- Fixed front part of a cleaning robot's round top. It frames the start key and keeps the lid's hinge pins in place. 60,000 a year.
- Datum: robot's centre, front toward -y; heights from the deck's upper face.
- Lid: disc of 154 mm radius, underside at 2.5, top at 4.5, straight front edge at y = -77.75, bevelled below 3.8 to swing past the panel. The panel completes the disc. Opened to 99°, the lid stops with this edge on the panel's top, at y = -88.3.
- Key: 32 mm square standing on a corner, corners R3, centre (0, -119), flush with the top. Its flange is 1.5 mm wider all round, top at 2.25, and may rise 0.25.
- Hinge pins: 3.6 mm, axis at height 0, y = -83, at |x| = 21.5 to 24 and 58 to 60.5, in cradles open upward. They push up when the lid is forced past its stop.
- Hinges swing between |x| = 23.5 and 58.5.
- Deck cups: 5.2 mm bore, floor at -3.5 with a 2.3 mm hole, at (±72, -88.5), (0, -88.5), (±48, -122).
- Seen and touched daily.

The panel is a visible face beside the lid, so it takes the lid's section: a 2 mm ABS skin with a rounded edge and a skirt about 1.4 mm thick that stands on the deck. It is injection moulded in a polished mould and gated on the skirt, away from the top face.

The seam to the lid is 0.5 mm. The lid's bevel begins 6.48 mm from the hinge axis, and a sharp upper rear edge on the panel would stand 6.54 mm from it and rub as the lid opens. That edge is therefore rounded to R0.8, which clears the lid by 0.27 mm. R0.5 would clear it by 0.14 mm, and the pins' play in their cradles can take 0.125 mm of that. The key's opening is 0.25 mm larger than the key all round, so the skin overlaps the flange by 1.25 mm and traps it.

Pads 0.6 mm thick under the rear edge come down to 0.1 mm above the hinge pins. They are left out where the hinges swing.

Five bosses drop into the deck's cups and take 2 mm thread-forming screws from below, so no screw shows. Three stand along the rear edge, close to the pins that push up. The bosses draw with 1.5° of draft, as the cups leave them room. At the skin the two front ones have walls of 1.65 mm, 83% of its thickness, where about 60% keeps sinks off a polished face. Their cores therefore go 0.6 mm into the skin: the thickest spot is 2.18 mm, as with a 1.2 mm wall, where cores that end at the skin would leave 2.34 mm.

The part in build123d (millimetres):

```python
"""Front panel. Heights count from the floor; the deck's upper face is at z = 77.5."""

import math
from build123d import *

WALL = 2
DRAFT, FREE_DRAFT = 0.6, 1.5  # the second where nothing fits closely
PLAY = 0.25  # between mouldings that run or slide together
PILOT = {2: 1.6, 2.5: 2.0, 3: 2.4}  # cored holes for thread-forming screws
BOSS = {2: 4.6, 2.5: 5.6, 3: 6.4}
DECK_Z = 75.5
DECK_TOP = DECK_Z + WALL
LID_Z = 80
LID_TOP = LID_Z + WALL
LID_R = 154
SEAM_Y, SEAM_GAP, SEAM_R = -78, 0.5, 0.8  # the panel's rounded edge lets the opening lid pass
HINGE_X = 41
HINGE_Y = -83
HINGE_Z = DECK_TOP
HINGE_W = 34
HINGE_PIN = 3.6
PANEL_SCREWS = [(-72, -88.5), (0, -88.5), (72, -88.5), (-48, -122), (48, -122)]
PANEL_BOSS_Z = 74
KEY_Y, KEY_SIDE, KEY_CORNER = -119, 32, 3


def around(angle, r, centre=(0, 0)):
    """The point r from centre, angle counted from +x."""
    return centre[0] + r * math.cos(math.radians(angle)), centre[1] + r * math.sin(math.radians(angle))


def both(points):
    """The points with their mirror images in x."""
    return [(s * p[0], *p[1:]) for p in points for s in (-1, 1)]


def rect(x0, x1, y0, y1, r=0):
    with BuildSketch() as outline:
        with Locations(((x0 + x1) / 2, (y0 + y1) / 2)):
            RectangleRounded(abs(x1 - x0), abs(y1 - y0), r) if r else Rectangle(abs(x1 - x0), abs(y1 - y0))
    return outline.sketch


def rects(points, w, h, r=0, turn=0):
    with BuildSketch() as outline:
        with Locations(*[Location((*p[:2], 0), p[2] if len(p) > 2 else turn) for p in points]):
            RectangleRounded(w, h, r) if r else Rectangle(w, h)
    return outline.sketch


def discs(d, *points):
    with BuildSketch() as outline:
        with Locations(*(points or [(0, 0)])):
            Circle(d / 2)
    return outline.sketch


def edges_at(edges, z):
    return edges.filter_by_position(Axis.Z, z - 0.01, z + 0.01)


def prism(outline, z0, z1, draft=None, r=0):
    """The outline drawn from z0 to z1 and narrowing on the way; steps up to 3 high stay square. r rounds the edges at z1."""
    draft, solids = (DRAFT if abs(z1 - z0) > 3.001 else 0) if draft is None else draft, []
    for face in outline.faces():
        solid = Solid.extrude(face.moved(Location((0, 0, z0))), (0, 0, z1 - z0))
        sides = [f for f in solid.faces() if abs(f.normal_at().Z) < 0.01]
        solids.append(solid.draft(sides, Plane((0, 0, z0), z_dir=(0, 0, z1 - z0)), draft) if draft else solid)
    return [solid.fillet(r, edges_at(solid.edges(), z1)) if r else solid for solid in solids]


def pad(outline, z0, z1, draft=None, on=Plane.XY, mode=Mode.ADD, r=0):
    add([solid.moved(on.location) for solid in prism(outline, z0, z1, draft, r)], mode=mode)


def pocket(outline, z0, z1, draft=None, on=Plane.XY, r=0):
    """Its mouth is at z0, its floor at z1."""
    pad(outline, z0, z1, draft, on, Mode.SUBTRACT, r)


def spun(profile, arc=360, start=0):
    """The profile (r, z) turned about z."""
    return Solid.revolve(Face(Wire.make_polygon([(*around(start, r), z) for r, z in profile])), arc, Axis.Z)


def turned(profile, points=((0, 0),), mode=Mode.ADD, on=Plane.XY):
    solid = spun(profile)
    add([solid.moved(on.location * Location((*p, 0))) for p in points], mode=mode)


def bores(points, d, z0, z1, lead=0.3, on=Plane.XY):
    """Holes from their mouth at z0 to z1, with a lead-in."""
    step = math.copysign(lead, z1 - z0)
    turned([(0, z0), (d / 2 + lead, z0), (d / 2, z0 + step), (d / 2, z1), (0, z1)], points, Mode.SUBTRACT, on)


def bosses(points, size, z0, z1, depth=None, draft=DRAFT):
    """Screw bosses from their root at z0 to their face at z1, cored down to the root unless a depth is given."""
    pad(discs(BOSS[size] + abs(z1 - z0) * draft / 30, *points), z0, z1, draft if abs(z1 - z0) > 3.001 else 0)
    bores(points, PILOT[size], z1, z1 + math.copysign(depth, z0 - z1) if depth else z0)


def top_disc():
    """Lid and front panel are cut from one disc with a rounded edge and a low skirt."""
    return [(0, LID_TOP), (LID_R - 1, LID_TOP), (LID_R - 0.3, LID_TOP - 0.3), (LID_R - 0.08, LID_TOP - 1), (LID_R, DECK_TOP), (LID_R - 1.4, DECK_TOP), (LID_R - 1.5, LID_Z), (0, LID_Z)]


def diamond(grow=0):
    return rects([(0, KEY_Y)], KEY_SIDE + 2 * grow, KEY_SIDE + 2 * grow, KEY_CORNER + grow, 45)


with BuildPart() as panel:
    turned(top_disc())
    pad(rect(-200, SEAM_Y - SEAM_GAP / 2, DECK_TOP - 1, LID_TOP, SEAM_R), -200, 200, 0, Plane.YZ, Mode.INTERSECT)
    pocket(diamond(PLAY), LID_Z, LID_TOP)
    hinges = rects(both([(HINGE_X, HINGE_Y)]), HINGE_W + 1, 30)
    pad(rect(-85, 85, SEAM_Y - 14, SEAM_Y - SEAM_GAP / 2) - hinges, LID_Z, HINGE_Z + HINGE_PIN / 2 + 0.1)  # caps the hinge pins, which lift against it when the lid meets its stop
    bosses(PANEL_SCREWS[:3], 2, LID_Z, PANEL_BOSS_Z, draft=FREE_DRAFT)
    bosses(PANEL_SCREWS[3:], 2, LID_Z, PANEL_BOSS_Z, LID_Z + 0.6 - PANEL_BOSS_Z, FREE_DRAFT)  # cored into the skin, against sinks in the top

result = panel.part
```
